Design the last gear of a micro servo, which also carries the horn; 200,000 are needed each year, for damp and dry air. Measured up from the wheel's underside, it is driven 16:7 by a 7-tooth pinion (module 0.4, 25 degrees, shift 0.4, 4.8 mm away, teeth ending at 3.5 mm), sits without play on a 1.2 mm sensor shaft whose tip is at 4.05 mm and whose flat, 0.3 mm off the axis, starts at 1.65 mm, and turns in a 3.93 mm bore from 5.55 to 6.55 mm, above which the horn takes a 21-tooth spline 3.9 mm across, 3.1 mm long, and a 1.6 mm self-tapping screw. It turns 90 degrees each way and must stop at 100 against ribs between 3.65 and 5.55 mm, from radius 2.1 outward, whose faces lie 120 degrees either side of centre; stall is 0.09 N m, with 9 N sideways at the tip, and a neighbouring gear rubs on the underside.

Wheel, journal, spline and stop are one acetal moulding, so no joint between them has to carry the 90 N mm. Acetal slides well in the bore and hardly swells in damp air.

At the spline's foot the sideways pull gives 9 × 3.1 = 28 N mm, about 6 MPa on a 3.64 mm core with a 1.3 mm screw hole. The teeth see 90 / 3.34 = 27 N over the full 3.45 mm face.

The stop lug spans 40 degrees and reaches a radius of 2.8 mm, so its flanks meet the ribs at 120 - 20 = 100 degrees. A 5.4 mm shoulder on the wheel meets the ribs' lower ends if the horn is pulled.

The sensor seat has three lands that crush by 0.05 mm each, and a ramped key that bears on the flat. It is deeper than the shaft's tip, so a push on the horn lands on the gear below and not on the shaft's end. Three gates lie in dimples 0.2 mm deep, where their stubs cannot rub.

The model, in build123d:

```python
"""Output gear."""

import math
from build123d import *

DRAFT, CORE_DRAFT = 0.6, 1.0  # degrees
WELL = 10.7
COLLAR_TOP = 21.5
COLLAR_ROOF = 20.5
THRUST_PLAY = 0.05  # at each end of a gear
SIDE_PLAY = 0.05
CLEAR = 0.15
CRUSH, SEAT_ROOM = 0.1, 0.1  # interference across the lands of a seat, and room between lands
LEAD_IN, SMALL_LEAD_IN = 0.3, 0.15  # the small one where both pieces have one
WHEEL_ROOM = 0.2
STUB = (25, 2.15)  # the steep angle and the shifts give the loaded plastic teeth thick roots
TOOTH_THINNING, ROOT_ROUND = 0.01, 0.4  # the second in modules
OUTPUT_WHEEL = (0.4, 16, 0.15, 1.05, STUB)  # module, teeth, profile shift, addendum in modules, tooth form
FACE_2 = 0.8
FACE_3 = 0.95
FACE_4 = 1.75
OUTPUT_FACE = 3.45
LEVEL_1 = WELL + CLEAR  # undersides of the wheels
LEVEL_2 = LEVEL_1 + FACE_2 + WHEEL_ROOM
LEVEL_3 = LEVEL_2 + FACE_3 + WHEEL_ROOM
LEVEL_4 = LEVEL_3 + FACE_4 + WHEEL_ROOM
GATES, GATE_RING = 3, 0.72  # pin gates in a ring, at this share of a wheel's root radius
DIMPLE_D, DIMPLE_DEPTH = 0.9, 0.2  # each gate breaks off on the floor of a dimple, under the running face
SHAFT_D, SHAFT_TIP, SHAFT_ROUND = 3.9, 24.6, 0.45
SPLINE_TEETH, SPLINE_DEPTH = 21, 0.12  # 21-tooth micro servo horn spline
HORN_HOLE, HORN_HOLE_DEPTH = 1.3, 4.4  # for the 1.6 self-tapping horn screw
SHOULDER_D, SHOULDER_H = 5.4, 0.15
LUG_ANGLE = 40
LUG_R = 2.8
SENSOR_D, SENSOR_FLAT, SENSOR_FLAT_Z, SENSOR_TIP = 1.2, 0.3, 16.6, 19.0
UP = (Align.CENTER, Align.CENTER, Align.MIN)


def level(z):
    return Plane.XY.offset(z)


def polar(r, degrees):
    return (r * math.cos(math.radians(degrees)), r * math.sin(math.radians(degrees)))


def sector(z, inner, outer, middle, width):
    """A part of a ring about the output axis; angles in degrees."""
    a, b = middle - width / 2, middle + width / 2
    with BuildSketch(level(z)) as plan:
        with BuildLine():
            Line(polar(inner, a), polar(outer, a))
            ThreePointArc(polar(outer, a), polar(outer, middle), polar(outer, b))
            Line(polar(outer, b), polar(inner, b))
            ThreePointArc(polar(inner, b), polar(inner, middle), polar(inner, a))
        make_face()
    return plan.sketch


def tip_radius(gear):
    module, count, shift, addendum, _ = gear
    return module * (count / 2 + shift + addendum)


def root_radius(gear):
    module, *_, (_, depth) = gear
    return tip_radius(gear) - depth * module


def gate_spots(wheel):
    return [polar(GATE_RING * root_radius(wheel), 90 + k * 360 / GATES) for k in range(GATES)]


def teeth(gear, z, first_tooth):
    """An involute spur outline with full-round roots at height z, with one tooth at the angle first_tooth."""
    module, count, shift, _, (pressure_angle, _) = gear
    alpha = math.radians(pressure_angle)
    base, root, tip = module * count / 2 * math.cos(alpha), root_radius(gear), tip_radius(gear)
    at_pitch = (math.pi / 2 + 2 * shift * math.tan(alpha) - TOOTH_THINNING / module) / count

    def half_tooth(r):
        roll = math.acos(min(base / r, 1))
        return math.degrees(at_pitch + math.tan(alpha) - alpha - math.tan(roll) + roll)

    heel, pitch = root + ROOT_ROUND * module, 360 / count
    start = max(base, heel)
    radii = [start + (tip - start) * f for f in (0, 0.12, 0.35, 0.65, 1)]
    with BuildSketch(level(z)) as plan:
        with BuildLine():
            for k in range(count):
                middle = first_tooth + k * pitch
                for side in (-1, 1):
                    if heel < base:
                        Line(polar(heel, middle + side * half_tooth(base)), polar(base, middle + side * half_tooth(base)))
                    Spline([polar(r, middle + side * half_tooth(r)) for r in radii])
                ThreePointArc(polar(tip, middle - half_tooth(tip)), polar(tip, middle), polar(tip, middle + half_tooth(tip)))
                ThreePointArc(polar(heel, middle + half_tooth(heel)), polar(root, middle + pitch / 2), polar(heel, middle + pitch - half_tooth(heel)))
        make_face()
    return plan.sketch


def spline_teeth(z):
    """The horn spline: round crests and round valleys, which run into each other."""
    crest, pitch = SHAFT_D / 2 - 0.01, 360 / SPLINE_TEETH
    with BuildSketch(level(z)) as plan:
        with BuildLine():
            for k in range(SPLINE_TEETH):
                a, b, c = (polar(crest - SPLINE_DEPTH / 2, (k + f) * pitch) for f in (-0.25, 0.25, 0.75))
                ThreePointArc(a, polar(crest, k * pitch), b)
                ThreePointArc(b, polar(crest - SPLINE_DEPTH, (k + 0.5) * pitch), c)
        make_face()
    return plan.sketch


def hole(d, z_mouth, z_end, lead_in=LEAD_IN):
    """A pin hole along z with a chamfered mouth, as a solid to subtract."""
    way = math.copysign(lead_in, z_end - z_mouth)
    with BuildPart() as pin:
        with BuildSketch(Plane.XZ):
            Polygon((0, z_mouth), (d / 2 + lead_in, z_mouth), (d / 2, z_mouth + way), (d / 2, z_end), (0, z_end), align=None)
        revolve(axis=Axis.Z)
    return pin.part


def crush_seat(d, z_mouth, z_end, lands=3):
    """A seat that clears the diameter d except at its flat lands, which the part crushes, as a solid to subtract."""
    with BuildPart() as seat:
        with BuildSketch(level(z_mouth)):
            Circle((d + SEAT_ROOM) / 2)
            RegularPolygon((d - CRUSH) / 2, lands, major_radius=False, rotation=180 / lands, mode=Mode.INTERSECT)
        extrude(amount=z_end - z_mouth)
        add(hole(d - 2 * CRUSH, z_mouth, z_end, LEAD_IN + CRUSH / 2))
    return seat.part


def post(r, z_root, z_end, edge_r=0.0):
    """A drafted round boss of radius r at its root, with its free end rounded by edge_r."""
    with BuildPart() as boss:
        with BuildSketch(level(z_root)):
            Circle(r)
        extrude(amount=z_end - z_root, taper=CORE_DRAFT)
        if edge_r:
            fillet(boss.edges().group_by(Axis.Z)[-1 if z_end > z_root else 0], edge_r)
    return boss.part


def dimple():
    """The recess round a pin gate in the face z = 0, as a solid to subtract."""
    with BuildPart() as recess:
        Cone(DIMPLE_D / 2, DIMPLE_D / 2 - DIMPLE_DEPTH / 2, DIMPLE_DEPTH, align=UP)
    return recess.part


lug_top, journal, tip, key = (z - LEVEL_4 for z in (COLLAR_ROOF - THRUST_PLAY, COLLAR_TOP, SHAFT_TIP, SENSOR_FLAT_Z + LEAD_IN))
with BuildPart() as gear:
    # Spline, rounded at its tip
    extrude(spline_teeth(journal), tip - journal, taper=DRAFT)
    add(post(SHAFT_D / 2 + SIDE_PLAY, journal, tip, SHAFT_ROUND), mode=Mode.INTERSECT)

    # Journal, thrust shoulder, wheel and stop lug
    Cylinder(SHAFT_D / 2, journal, align=UP)
    Cylinder(SHOULDER_D / 2, OUTPUT_FACE + SHOULDER_H, align=UP)
    extrude(teeth(OUTPUT_WHEEL, 0, 180 / OUTPUT_WHEEL[1]), OUTPUT_FACE)
    extrude(sector(OUTPUT_FACE, SHAFT_D / 2 - CLEAR, LUG_R, 180, LUG_ANGLE), lug_top - OUTPUT_FACE, taper=DRAFT)

    # Hole for the horn screw, and the gates' dimples
    add(hole(HORN_HOLE, tip, tip - HORN_HOLE_DEPTH, SMALL_LEAD_IN), mode=Mode.SUBTRACT)
    with Locations(*gate_spots(OUTPUT_WHEEL)):
        add(dimple(), mode=Mode.SUBTRACT)

    # Seat of the sensor shaft: crush lands take up all play, and a ramped key bears on the shaft's flat.
    # Key and floor stay clear of the shaft's step and tip, so that a push on the spline goes to the gear below
    with BuildPart(mode=Mode.SUBTRACT):
        add(crush_seat(SENSOR_D, 0, SENSOR_TIP + LEAD_IN - LEVEL_4))
        with BuildSketch(Plane.XZ):
            Polygon((SENSOR_FLAT, key + LEAD_IN), (SENSOR_FLAT + LEAD_IN, key), (SENSOR_D, key), (SENSOR_D, tip), (SENSOR_FLAT, tip), align=None)
        extrude(amount=SENSOR_D, both=True, mode=Mode.SUBTRACT)

result = gear.part
```
